The lid closes the box frame of a small greenhouse rover and carries its deck and mast. Ten are needed a year. Datum: lid centre, x aft, y right, in mm.

- The frame below is 250 (x) by 260 (y), with inward flanges 18 wide.
- M3 fixings to the frame: (±114, ±50).
- M3 deck posts: (−118, ±119), (113, ±119), (−32, −119), (−51, 119), (−13, 119). The last two pass on a 200 N downward push.
- Mast: four M4 bolts at (−85 ± 15, ±15), bringing 11 N m. A stiffening plate, 42 by 70, lies below them on M3 screws at (−85, ±28).
- Motor leads rise through two grommets for 20 mm holes in 1.5 mm panel, at (−40, −54) and (36, 42).
- Four warm motors lie below at x = ±75, y = ±45 to ±102. Leave air above them.
- Damp air. Keep it light.

Everything this lid does lies in one plane, so it is a flat laser-cut sheet with no bends. The grommets ask for a 1.5 mm panel, which 1.52 mm 5052-H32 meets. The alloy stands damp air, and black anodising adds to that.

The outline matches the frame, 250 by 260 mm, with 4 mm corners. M3 holes are 3.4 mm and M4 holes 4.5 mm, enough play to line up the frame, posts and mast bolts.

Four windows, 80 by 42 mm, lie over the motors at (±65, ±88). They end at y = 109, which leaves the side flanges, from y = 112, fully covered. A fifth at (70, −15) saves more weight. Together they remove 67 g. Their 8 mm corners avoid sharp notches.

The sheet stays whole round the mast, where the plate below spreads the bolts' pull, and along the right edge under the two posts that pass on the 200 N push.

CAD program (CadQuery, mm):

```python
"""Frame lid."""

import cadquery as cq

SHEET = 1.52
FLANGE_HOLE = 11
FRAME_L = 250
FRAME_W = 260
END_SCREW_Y = 50
GROMMET_HOLE = 20
GROMMETS = [(-40, -54), (36, 42)]
LID_WINDOWS = [(x, y) for x in (-65, 65) for y in (-88, 88)] + [(70, -15)]
LID_WINDOW = (80, 42)
POST_Y, MIDDLE_POST_X, STAND_SCREWS = FRAME_W / 2 - FLANGE_HOLE, -32, 38
SUNK_POSTS = [(x, s * POST_Y) for x in (-118, 113) for s in (-1, 1)] + [(MIDDLE_POST_X, -POST_Y)]  # the first five deck posts
STAND_POSTS = [(MIDDLE_POST_X + s * STAND_SCREWS / 2, POST_Y) for s in (-1, 1)]  # the last two, which pass on the 200 N push
DECK_POSTS = SUNK_POSTS + STAND_POSTS
BACKING_SCREW_Y = 28
M3_CLEAR, M4_CLEAR = 3.4, 4.5
MAST_X = -85
FOOT_BOLTS = 30


def grid(size):
    """The four corners of a hole pattern."""
    return [(a * size[0] / 2, b * size[1] / 2) for a in (-1, 1) for b in (-1, 1)]


FOOT_HOLES = [(MAST_X + x, y) for x, y in grid((FOOT_BOLTS, FOOT_BOLTS))]
END_SCREWS = grid((FRAME_L - 2 * FLANGE_HOLE, 2 * END_SCREW_Y))
BACKING_SCREWS = [(MAST_X, s * BACKING_SCREW_Y) for s in (-1, 1)]

windows = (
    cq.Workplane("XY")
    .pushPoints(LID_WINDOWS)
    .rect(*LID_WINDOW)
    .extrude(SHEET)
    .edges("|Z")
    .fillet(8)
)

lid = (
    cq.Workplane("XY")
    .rect(FRAME_L, FRAME_W)
    .extrude(SHEET)
    .edges("|Z")
    .fillet(4)
    .cut(windows)
    .faces(">Z")
    .workplane(origin=(0, 0, SHEET))
    .pushPoints(GROMMETS)
    .hole(GROMMET_HOLE)
    .pushPoints(DECK_POSTS + END_SCREWS + BACKING_SCREWS)
    .hole(M3_CLEAR)
    .pushPoints(FOOT_HOLES)
    .hole(M4_CLEAR)
)

result = lid
```
